Oil mist must stay out of a tall steel box whose front cover is taken off for service, and this seal sits between the two. Measuring x from the middle and z from the box's underside, the cover is 184 wide from z = 75 to 445, and the opening behind it is 158 wide from z = 86 to 434. The cover stops on six insert heads, 9 across and 3 high, at x = ±87, z = 80, 260 and 440. Between them it may bow by some 0.3 mm. Two hundred seals a year are needed, each to stay on the cover when it is lifted away.

The stops fix the closed gap at 3 mm, so the free thickness sets the squeeze: 5 mm foam is pressed by 40%. A 0.3 mm bow then costs only 6 points; with 1.5 mm foam it would cost 20.

The material is closed-cell, oil-resistant NBR foam, self-adhesive so that it stays on the cover.

The frame is 183 × 369, half a millimetre inside the cover's edge. Its sides are 14.5 wide and its ends 10.5. Notches of 10 mm keep the foam off the insert heads and put the screws outside the seal. They leave 5 mm of foam beside each head, of which 3 mm bears on the box's flange: the narrowest point of the seal.

One stroke of a steel-rule die cuts it through the full 5 mm, and the 5 mm webs are wide enough for that.

The part in CadQuery (millimetres):

```python
"""Cover gasket, drawn flat and unsqueezed. The origin is its middle, at x = 0 and z = 260 on the box; Y points up the box."""

import cadquery as cq

HEIGHT = 450
FLANGE = 16
STRIP_Z = 74
STRIP_H = 24
LID_W, LID_R = 184, 1
COVER_Z, COVER_H = 260, 370
SCREW_X, COVER_PITCH = 87, 180
COVER_SCREWS = [(x, COVER_Z + row * COVER_PITCH) for x in (-SCREW_X, SCREW_X) for row in (-1, 0, 1)]
COVER_FOAM = 5
FOAM_INSET, FOAM_NOTCH, FOAM_BAND = 0.5, 10, 5  # band: foam left beside the insert heads
middle = COVER_Z
height = COVER_H
low = STRIP_Z + STRIP_H / 2
high = HEIGHT - FLANGE
screws = COVER_SCREWS
foam = COVER_FOAM

window = (
    cq.Workplane("XY", origin=(0, (low + high) / 2 - middle, 0))
    .box(2 * (SCREW_X - FOAM_BAND) - FOAM_NOTCH, high - low, foam)
    .edges("|Z")
    .fillet(LID_R)
)
notches = (
    cq.Workplane("XY", origin=(0, -middle, 0))
    .pushPoints(screws)
    .box(FOAM_NOTCH, FOAM_NOTCH, foam)
    .edges("|Z")
    .fillet(FOAM_INSET)
)
frame = (
    cq.Workplane("XY")
    .box(LID_W - 2 * FOAM_INSET, height - 2 * FOAM_INSET, foam)
    .edges("|Z")
    .fillet(LID_R)
    .cut(window)
    .cut(notches)
)

result = frame
```
